A rotor spinning at 80,000 rpm in vacuum is closed by this part against 1 bar inside, which lifts it with 410 N, and a hand must tighten and free it with at most 3 N m. Measured from the top face of the rotor's central titanium post, 20 mm across, a smooth 13 mm mouth runs from 0.8 to 4.7 mm down, an M10×1.25 thread from there to 12.5 mm, and the hole ends 15.5 mm down; the rim, 84 mm outside, stands 6.5 mm up, and its 72 mm sealing bore is straight between 2 and 5.7 mm up. O-rings of 68×2 and 10×1.5 mm do the sealing, eight handles beneath reach 3 mm up within 32 mm of the axis, and the 300 made a year are autoclaved at 121 °C without their rings.

Spin loads this part far more than pressure does. A free aluminium ring at its 41 mm edge would carry 2,810 × 343² = 331 MPa, and 7075-T6 yields near 500. Anodised, it also won't gall on the post as titanium would. It is turned from bar, then hollowed and notched on the mill.

The stud is solid and engages five turns. A 12.97 mm spigot centres it, and a shoulder lands on the post, leaving 0.4 mm over the rim.

The groove bottoms, 68.6 and 10.5 mm across, squeeze the rings by 15% and 17%, little enough for them to turn in their bores by hand.

The hollow leaves a 3 mm web with 3 mm corner radii and clears the handles by about 4.5 mm above. Twenty-four shallow notches round the edge give the fingers a hold.

The part in FreeCAD (millimetres):

```python
"""Lid."""

import FreeCAD as App
import Part
from FreeCAD import Vector

HEIGHT = 88
BREAK = 0.5
SEAL_D = 72
POST_D = 20
POST_Z = 81.5
THREAD_D = 10
LID_D, LID_RIM, LID_UNDERCUT, LID_WEB = 82, 3.5, 1.5, 3
NOTCHES, NOTCH_D, NOTCH_DEPTH = 24, 8, 1.2  # finger grip round the edge
LID_GAP, PLAY = 0.4, 0.2  # over the rim, and on diameter in its bore
SKIRT_H, SKIRT_WALL, LID_FILLET = 5.5, 3.5, 3
SPIGOT_D, SPIGOT_L = 12.97, 4.3  # centres the lid in the post
STUD_L, STUD_CHAMFER, RELIEF_D, RELIEF_W = 13.5, 0.8, 8.2, 2  # five full turns of thread engage
OUTER_D, OUTER_W, OUTER_DOWN = 68.6, 2.4, 2.8  # groove, and its middle under the rim
INNER_D, INNER_W, INNER_DOWN = 10.5, 2, 1.8  # groove, and its middle under the shoulder
FLANGE_Z = HEIGHT - POST_Z + LID_GAP
LID_TOP, SKIRT_Z = FLANGE_Z + LID_RIM, FLANGE_Z - SKIRT_H
SKIRT_R, WEB_Z = (SEAL_D - PLAY) / 2, LID_TOP - LID_WEB
OUTER_Z, INNER_Z = HEIGHT - POST_Z - OUTER_DOWN, -INNER_DOWN


def lid_section():
    points = [
        # stud, with the thread relief
        (0, -STUD_L),
        (THREAD_D / 2 - STUD_CHAMFER, -STUD_L),
        (THREAD_D / 2, -STUD_L + STUD_CHAMFER),
        (THREAD_D / 2, -SPIGOT_L - RELIEF_W),
        (RELIEF_D / 2, -SPIGOT_L - RELIEF_W),
        (RELIEF_D / 2, -SPIGOT_L),
        # spigot, with the inner groove
        (SPIGOT_D / 2 - BREAK, -SPIGOT_L),
        (SPIGOT_D / 2, -SPIGOT_L + BREAK),
        (SPIGOT_D / 2, INNER_Z - INNER_W / 2),
        (INNER_D / 2, INNER_Z - INNER_W / 2),
        (INNER_D / 2, INNER_Z + INNER_W / 2),
        (SPIGOT_D / 2, INNER_Z + INNER_W / 2),
        (SPIGOT_D / 2, 0),
        # hollow between post and skirt
        (POST_D / 2, 0),
        (POST_D / 2, WEB_Z),
        (SKIRT_R - SKIRT_WALL, WEB_Z),
        (SKIRT_R - SKIRT_WALL, SKIRT_Z),
        # skirt, with the outer groove
        (SKIRT_R - BREAK, SKIRT_Z),
        (SKIRT_R, SKIRT_Z + BREAK),
        (SKIRT_R, OUTER_Z - OUTER_W / 2),
        (OUTER_D / 2, OUTER_Z - OUTER_W / 2),
        (OUTER_D / 2, OUTER_Z + OUTER_W / 2),
        (SKIRT_R, OUTER_Z + OUTER_W / 2),
        (SKIRT_R, FLANGE_Z),
        # rim
        (LID_D / 2 - LID_UNDERCUT, FLANGE_Z),
        (LID_D / 2, LID_TOP),
        (0, LID_TOP),
    ]
    points.append(points[0])
    return Part.Face(Part.makePolygon([Vector(x, 0, z) for x, z in points]))


def circles_at(shape, z):
    return [e for e in shape.Edges if isinstance(e.Curve, Part.Circle) and abs(e.Curve.Center.z - z) < 1e-4]


lid = lid_section().revolve(Vector(0, 0, 0), Vector(0, 0, 1), 360)
lid = lid.makeFillet(LID_FILLET, circles_at(lid, WEB_Z))
lid = lid.makeFillet(BREAK, circles_at(lid, LID_TOP))

notch = Part.makeCylinder(NOTCH_D / 2, LID_TOP, Vector((LID_D + NOTCH_D) / 2 - NOTCH_DEPTH, 0, 0))
lid = lid.cut([notch.rotated(Vector(0, 0, 0), Vector(0, 0, 1), i * 360 / NOTCHES) for i in range(NOTCHES)])

result = lid
Part.show(result)
```
